The upper terminal of a replaceable 25 A fuse link sits in a recess 17.8 mm across and 1 mm deep over a 12 mm bore, and a flat screw cap clamps it there from above. Measured down from that seat, the tube's mouth is at 210 mm; the head must hold a 0.5 mm and a 0.7 mm wire side by side, centres 0.7 mm apart, and after 30 mm of free wire comes a lower joint whose top must be within 80 mm of the mouth, so that a spring with 102 mm of travel can draw it out. A fibre tube of 6.4 mm bore is glued round the head, a fitter may pull on the link with 60 N, and 30,000 are used a year.

Copper carries the current and upsets well cold. Heading suits the shape: the button takes only 17 mm of 6 mm wire, where turning would waste most of a 17.5 bar. The lower end is then turned down to 3 mm for the barrel, and the piece is drilled, tinned and crimped.

The button is 17.5 × 2, so it stands 1 mm above its recess for the cap to press on. The shank reaches 100 below the seat and the barrel 7 more. With 30 of free wire the lower joint starts at 137, which is 73 from the mouth. A short head would leave it out of the spring's reach.

At 6 mm the shank leaves 0.2 a side for glue, and it loses only about 0.04 W at 25 A. A cone leads down to the barrel, which is closed to a 2.5 hexagon on both wires.

The model, in OpenSCAD:

```openscad
// Link head.

$fn = 96;

BUTTON_D = 17.5;
BUTTON_T = 2;
HEAD_R = 0.4;
SHANK_D = 6;
SHANK_L = 100;  // an arc-shortening rod: the lower joint's top lies 73 inside the mouth, well within the spring's travel
ELEMENT_D = 0.5;
STRAIN_D = 0.7;  // side by side with the element in the barrel
STRAIN_X = -0.3;
ELEMENT_X = 0.4;
BARREL_D = 3;
CRIMP_AF = 2.5;
CRIMP_L = 7;
STEP_ANGLE = 30;
eps = 0.01;

// Points of an arc about c, from angle a0 to a1.
function arc(c, r, a0, a1, n = 16) =
    [for (i = [0 : n]) let (a = a0 + (a1 - a0) * i / n) c + r * [cos(a), sin(a)]];

// Of the cone that leads from this diameter down to a barrel.
function step_length(d) = (d - BARREL_D) / 2 / tan(STEP_ANGLE);

step = step_length(SHANK_D);

// Barrel that is closed on element and strain wire, down from z = 0.
module crimp_barrel() {
    translate([0, 0, -CRIMP_L])
        cylinder(r = CRIMP_AF / 2 / cos(30), h = CRIMP_L + eps, $fn = 6);
}

module crimp_wires() {
    for (w = [[ELEMENT_X, ELEMENT_D], [STRAIN_X, STRAIN_D]])
        translate([w[0], 0, -CRIMP_L - eps])
            cylinder(d = w[1], h = CRIMP_L + eps);
}

// Button, shank and the cone down to the barrel.
module button_and_shank() {
    rotate_extrude()
        polygon(concat(
            [[0, -SHANK_L], [BARREL_D / 2, -SHANK_L], [SHANK_D / 2, -SHANK_L + step]],
            arc([SHANK_D / 2 + HEAD_R, -HEAD_R], HEAD_R, 180, 90),
            arc([BUTTON_D / 2 - HEAD_R, HEAD_R], HEAD_R, -90, 0),
            arc([BUTTON_D / 2 - HEAD_R, BUTTON_T - HEAD_R], HEAD_R, 0, 90),
            [[0, BUTTON_T]]
        ));
}

module head() {
    difference() {
        union() {
            button_and_shank();
            translate([0, 0, -SHANK_L]) crimp_barrel();
        }
        translate([0, 0, -SHANK_L]) crimp_wires();
    }
}

head();
```
